A toy robot sees hands and its remote by infrared through three round windows in the chest. Your part keeps the emitters' light from reaching the receiver inside the body, and fills the two outer windows round the emitters.

Datum: front face of the sensor board, on the receiver's lens axis; y is up.
- Emitters at x = ±11.2: 5 mm across, tips at 13.9, with a 5.8 mm rim from 5.3 to 6.3.
- Receiver: body 5 wide, from y −4.45 to 2.5, front face at 9.0, with a lens 4 across that reaches 11.0. Its leads drop to the board at y = −6.2.
- Chest: inner seat at 10.2, outer face at about 13. Holes of 7.16 at x = 0 and ±11.2, joined by a slot 1.36 high.
- The receiver's own window has a flange 9.2 across and 1.03 thick, which must be held against the chest's seat.

There is no load beyond assembly. 100,000 a year.

Light must find no way from emitter to receiver, so the walls have to start at the board and end in the open air. I use ABS filled with carbon black, which stops infrared, moulded in one piece.

A plate 1.2 mm thick, from 7.9 to 9.1, carries everything. Each emitter gets a tube from the board to 14.1, just past its tip. The bore is 5.12 at the front, which centres the emitter, and steps out behind to pass the 5.8 rim; the step also keeps the emitter from moving forward. At the window the tube is 7.0 across, so its end fills the hole.

The receiver sits in a chamber of its own, 6.4 × 10.1 inside with 1.3 mm walls, long enough to take in its leads. Over the chamber the plate opens only for the receiver's face, and backs the flange of its window.

Shoulders on the tubes at 10.15 meet the chest's seat, so board and chest trap the shade without fasteners. Two 1.2 mm bars fill the slot from the outer windows to the edge of that flange.

The model, in FreeCAD:

```python
"""Sensor shade. Opaque. It walls each emitter in from the board to the open air, and the receiver apart from both. The ends of its tubes and their bars are the outer two windows.
z points forward, out of the chest; the brief's datum lies at x = 0, y = 37.8, z = 14.6."""

import math
import FreeCAD as App
import Part
from FreeCAD import Vector

RIB_DRAFT = 0.7  # degrees, bosses and ribs
BOARD_T = 1.6
FLANGE_T = 1.2
SENSOR_Y, SENSOR_PITCH, SENSOR_D, SENSOR_TOP, SENSOR_BAR = 37.8, 11.2, 7, 29, 1.2
SENSOR_BOARD_Z = 13
SHADE_Z, WINDOW_SEAT, WINDOW_FLANGE = 22.5, 24.8, 9.2
EMITTER_D = 5
EMITTER_RIM = 5.8
EMITTER_H = 8.6
EMITTER_TOP = 28.5
RECEIVER = (5, 6.95, 2.8)
RECEIVER_PADS = 6.2


def tan(degrees):
    return math.tan(math.radians(degrees))


def outline(oblong, z, grow=0):
    """A closed wire around an oblong (x, y, wide, high, radius) at height z, grown outward by grow."""
    x, y, wide, high, radius = oblong
    a, b = wide / 2 + grow, high / 2 + grow
    r = radius + grow if radius else 0
    ends = []
    for i, j in ((1, 1), (-1, 1), (-1, -1), (1, -1)):
        if r:
            reach = r * (1 - math.sqrt(0.5))
            end = [
                Vector(x + i * a, y + j * (b - r), z),
                Vector(x + i * (a - reach), y + j * (b - reach), z),
                Vector(x + i * (a - r), y + j * b, z),
            ]
            ends.append(end if i * j > 0 else end[::-1])
        else:
            ends.append([Vector(x + i * a, y + j * b, z)])
    edges = []
    for end, following in zip(ends, ends[1:] + ends[:1]):
        if len(end) == 3:
            edges.append(Part.Arc(*end).toShape())
        edges.append(Part.LineSegment(end[-1], following[0]).toShape())
    return Part.Wire(edges)


def pad(oblong, z0, z1, draft=RIB_DRAFT, grow=0, at=None):
    """An outline, true at z0 or at the level named, that narrows toward z1."""
    true_z = z0 if at is None else at
    slope = tan(draft) * math.copysign(1, z1 - z0)
    wires = [outline(oblong, z, grow - slope * (z - true_z)) for z in sorted((z0, z1))]
    return Part.makeLoft(wires, True, True)


def cone(profile, x, y):
    """A profile of (radius, z) turned about the upright axis through x, y."""
    points = [Vector(x, y, profile[0][1])]
    points += [Vector(x + r, y, z) for r, z in profile]
    points += [Vector(x, y, profile[-1][1]), points[0]]
    return Part.Face(Part.makePolygon(points)).revolve(Vector(x, y, 0), Vector(0, 0, 1), 360)


def shade_rooms():
    """A tube for each emitter, and the receiver's chamber with its opening."""
    foot, rim, r = SENSOR_BOARD_Z + BOARD_T, EMITTER_TOP - EMITTER_H + 1.2, EMITTER_D / 2 + 0.06
    bore = [
        (EMITTER_RIM / 2 + 0.4, foot - 0.1),
        (EMITTER_RIM / 2 + 0.2, foot + 0.3),
        (EMITTER_RIM / 2 + 0.1, rim),
        (r + 0.08, rim + 0.5),
        (r, SENSOR_TOP),
    ]
    chamber = pad(receiver_chamber(), foot - 0.1, SHADE_Z, at=SHADE_Z)
    wide, high = RECEIVER[0] + 0.5, RECEIVER[1] + 0.5
    middle = SENSOR_Y - (RECEIVER[1] - RECEIVER[0]) / 2
    opening = Part.makeBox(wide, high, FLANGE_T + 0.2, Vector(-wide / 2, middle - high / 2, SHADE_Z - 0.1))
    return [*(cone(bore, k * SENSOR_PITCH, SENSOR_Y) for k in (-1, 1)), chamber, opening]


def receiver_chamber():
    low, high = SENSOR_Y - RECEIVER_PADS - 1, SENSOR_Y + RECEIVER[0] / 2 + 0.4
    return 0, (low + high) / 2, RECEIVER[0] + 1.4, high - low, 0.5


foot, top, end = SENSOR_BOARD_Z + BOARD_T, SHADE_Z + FLANGE_T, SENSOR_TOP - 0.3
sleeve = [
    (EMITTER_RIM / 2 + 1.3, foot),
    (EMITTER_RIM / 2 + 1.4, SHADE_Z),
    (EMITTER_RIM / 2 + 1.4, WINDOW_SEAT - 0.05),
    (SENSOR_D / 2 + 0.06, WINDOW_SEAT - 0.05),
    (SENSOR_D / 2, end),
]
bar = WINDOW_FLANGE / 2 + 0.1, SENSOR_PITCH - SENSOR_D / 2 + 0.3

shade = pad((0, SENSOR_Y, 2 * SENSOR_PITCH + SENSOR_D + 2.4, SENSOR_D + 2.4, 4.5), SHADE_Z, top, 0)
walls = [pad(receiver_chamber(), SHADE_Z, top, 0, 1.3), pad(receiver_chamber(), SHADE_Z, foot, grow=1.3)]
sleeves = [cone(sleeve, k * SENSOR_PITCH, SENSOR_Y) for k in (-1, 1)]
bars = [pad((k * sum(bar) / 2, SENSOR_Y, bar[1] - bar[0], SENSOR_BAR, 0), top, SENSOR_TOP - 1.1, 0.55) for k in (-1, 1)]
shade = shade.multiFuse(walls + sleeves + bars).removeSplitter()
for room in shade_rooms():
    shade = shade.cut(room)

result = shade.removeSplitter()
Part.show(result)
```
